- Job: the hard point under the keel of a camera drone that lands on water. A load hangs from it on a strap.
- Datum: the keel's flat underside, midway between two blind M4 threads at x = ±30 mm. The threads start 2.5 mm inside that face and are 6 mm long.
- The strap, 25 mm wide and 1.5 mm thick, passes between bar and keel at x = 0, square to x.
- The floats' lowest line is 7 mm below the keel. Nothing may stand lower.
- Load: 1.5 kg, which a full-throttle climb doubles to 29 N, downward.
- Fresh and brackish water, sunlight.
- 100 a year.

The 7 mm under the keel sets the depth, so I make the bar 6.5 mm deep, 76 mm long and 20 mm wide. A slot 26 mm wide and 2 mm deep in its upper face lets the strap through and keeps it centred. That leaves 4.5 mm of bar below the strap. With 29 N spread over the slot between screws 60 mm apart, the bending moment is about 340 N mm and the stress about 5 MPa, which is light for nylon.

I print it in PA12 powder, lying flat, so that it bends along the layers. The screw heads sink 2.5 mm into the underside and stay clear of the ground. The 4 mm left under each head lets an M4 × 12 screw reach 5.5 mm into its thread. The lower edges have a 1.5 mm chamfer, and the corners a 6 mm radius.

CAD program (FreeCAD, mm):

```python
"""Payload bar. The hard point under the keel: a load's strap passes between it and the hull"""

import FreeCAD as App
import Part
from FreeCAD import Vector


def pair(x, y):
    return [(x, y), (-x, y)]


CLEAR = {2.5: 2.7, 3: 3.2, 4: 4.3}  # ISO 273 fine clearance holes
BRACE = (136, 20, 6.5)
BRACE_SCREW_X = 30
BRACE_SINK = 2.5
PAYLOAD_BAR = (76, 20, BRACE[2])
PAYLOAD_STRAP = (26, 2)

length, width, height = PAYLOAD_BAR
bar = Part.makeBox(length, width, height, Vector(-length / 2, -width / 2, -height))
bar = bar.makeFillet(6, [e for e in bar.Edges if e.BoundBox.ZLength > height / 2])
bar = bar.makeChamfer(1.5, [e for e in bar.Edges if e.CenterOfMass.z < -height + 0.01])

strap = Part.makeBox(
    PAYLOAD_STRAP[0], width, PAYLOAD_STRAP[1],
    Vector(-PAYLOAD_STRAP[0] / 2, -width / 2, -PAYLOAD_STRAP[1]),
)
bar = bar.cut(strap)
for x, y in pair(BRACE_SCREW_X, 0):
    bar = bar.cut(Part.makeCylinder(CLEAR[4] / 2, height, Vector(x, y, -height)))
    bar = bar.cut(Part.makeCylinder(4.2, BRACE_SINK, Vector(x, y, -height)))

result = bar
Part.show(result)
```
